Welding current of 600 A has to get from a rotating table down to a collector ring below its cradle. Design the piece that hangs from the table and carries that ring. Depths are from the faced seat under the table, where the piece hangs.

- Table: a 40 mm centre hole and four countersunk M12 holes on a 78 mm circle.
- It passes through 120 mm holes in two fixed plates, at 128 to 158 mm and 278 to 290 mm deep, and must not touch them.
- Collector ring: bronze, 80 mm bore, 55 mm high, its top at 393 mm.
- Below the ring, a 100 mm end plate with two countersunk M12 holes on a 36 mm circle must clamp it.
- Two brushes press on the ring from opposite sides with about 50 N each.
- The table turns slowly and tilts to upright.
- 20 a year.

Steel conducts well enough here. A 110 mm bar 393 mm long has about 8 µΩ, so 600 A loses 5 mV, and copper would gain nothing. S355 also takes threads that hold.

The 110 mm body leaves 5 mm all round in the fixed plates' holes. It has room for the four tapped M12 holes at the top, and at the bottom it leaves a 15 mm shoulder for the collector ring to seat against.

A 39.95 mm pilot, 15 mm long, centres it in the table. The lower journal is 79.95 mm, so the ring slides on. It is 54 mm long, 1 mm less than the ring, so the end plate clamps the ring against the shoulder and not the journal.

Everything but the tapped holes is round about one axis, so the piece is turned from bar. That keeps the ring running true under its brushes.

The model, in build123d:

```python
"""Spindle. Z = 0 is the shoulder for the collector ring, and Z points up; the table's seat is at Z = 393."""

import math
from build123d import *

LEAD = 1  # lead-in on bores, spigots and shaft ends
PITCH = {4: 0.7, 5: 0.8, 6: 1, 8: 1.25, 10: 1.5, 12: 1.75, 16: 2, 20: 2.5}  # ISO coarse threads
CORE = {4: 3.3, 5: 4.2, 6: 5, 8: 6.8, 10: 8.5, 12: 10.2, 16: 14, 20: 17.5}
RUN_OUT = 3  # pitches of drilled hole under a blind thread


def polar(radius, angle):
    return radius * math.cos(math.radians(angle)), radius * math.sin(math.radians(angle))


def bolt_circle(diameter, count, first=0, centre=(0, 0)):
    return [(centre[0] + x, centre[1] + y) for x, y in (polar(diameter / 2, first + 360 * k / count) for k in range(count))]


SEAT_D = 80
SEAT_PLAY = 0.05
END_SCREW = 12
END_THREAD = 24
END_HOLES = bolt_circle(36, 2, 90)
TABLE_SEAT = 3
TABLE_T = 35
TABLE_TOP = 1180
TABLE_Z = TABLE_TOP - TABLE_T
SPINDLE_D = 110
SPINDLE_PILOT_D, SPINDLE_PILOT_L, SPINDLE_SCREW, SPINDLE_THREAD, SPINDLE_HOLES = 40, 15, 12, 24, bolt_circle(78, 4)
RETURN_H = 55
RETURN_Z = 700
SPINDLE_L, SPINDLE_END = TABLE_Z + TABLE_SEAT - RETURN_Z - RETURN_H, 1 - RETURN_H


def outline(points):
    """A closed outline; an entry of two points is an arc through the first to the second."""
    here, legs = points[0], []
    for entry in points[1:]:
        is_arc = isinstance(entry[0], tuple)
        legs.append(Edge.make_three_point_arc(here, *entry) if is_arc else Edge.make_line(here, entry))
        here = entry[1] if is_arc else entry
    with BuildSketch() as sketch:
        with BuildLine():
            add(legs)
            if math.dist(here, points[0]) > 1e-6:
                Line(here, points[0])
        make_face()
    return sketch.sketch


def chamfered(profile):
    """The corners of a turned profile; a third number is the corner's chamfer."""
    points = []
    for k, (r, z, *chamfer_size) in enumerate(profile):
        for other in (profile[k - 1], profile[(k + 1) % len(profile)]) if chamfer_size else ():
            share = chamfer_size[0] / math.dist((r, z), other[:2])
            points.append((r + (other[0] - r) * share, z + (other[1] - z) * share))
        if not chamfer_size:
            points.append((r, z))
    return points


def half_section(profile):
    return Plane.XZ * outline(chamfered(profile))


def on_face(points, z, flip=False):
    return Locations(*[Location((x, y, z), (180 if flip else 0, 0, 0)) for x, y in points])


def tapped_hole(size, depth):
    Hole(size / 2, depth)
    Hole(CORE[size] / 2, depth + RUN_OUT * PITCH[size])


SEAT_R = (SEAT_D - SEAT_PLAY) / 2
SPINDLE_PROFILE = [(0, SPINDLE_END), (SEAT_R, SPINDLE_END, LEAD), (SEAT_R, 0), (SPINDLE_D / 2, 0, LEAD), (SPINDLE_D / 2, SPINDLE_L, LEAD),
                   (SPINDLE_PILOT_D / 2 - 0.025, SPINDLE_L), (SPINDLE_PILOT_D / 2 - 0.025, SPINDLE_L + SPINDLE_PILOT_L, LEAD), (0, SPINDLE_L + SPINDLE_PILOT_L)]

with BuildPart() as part:
    revolve(half_section(SPINDLE_PROFILE), Axis.Z)
    with on_face(SPINDLE_HOLES, SPINDLE_L):
        tapped_hole(SPINDLE_SCREW, SPINDLE_THREAD)
    with on_face(END_HOLES, SPINDLE_END, flip=True):
        tapped_hole(END_SCREW, END_THREAD)

result = part.part
```
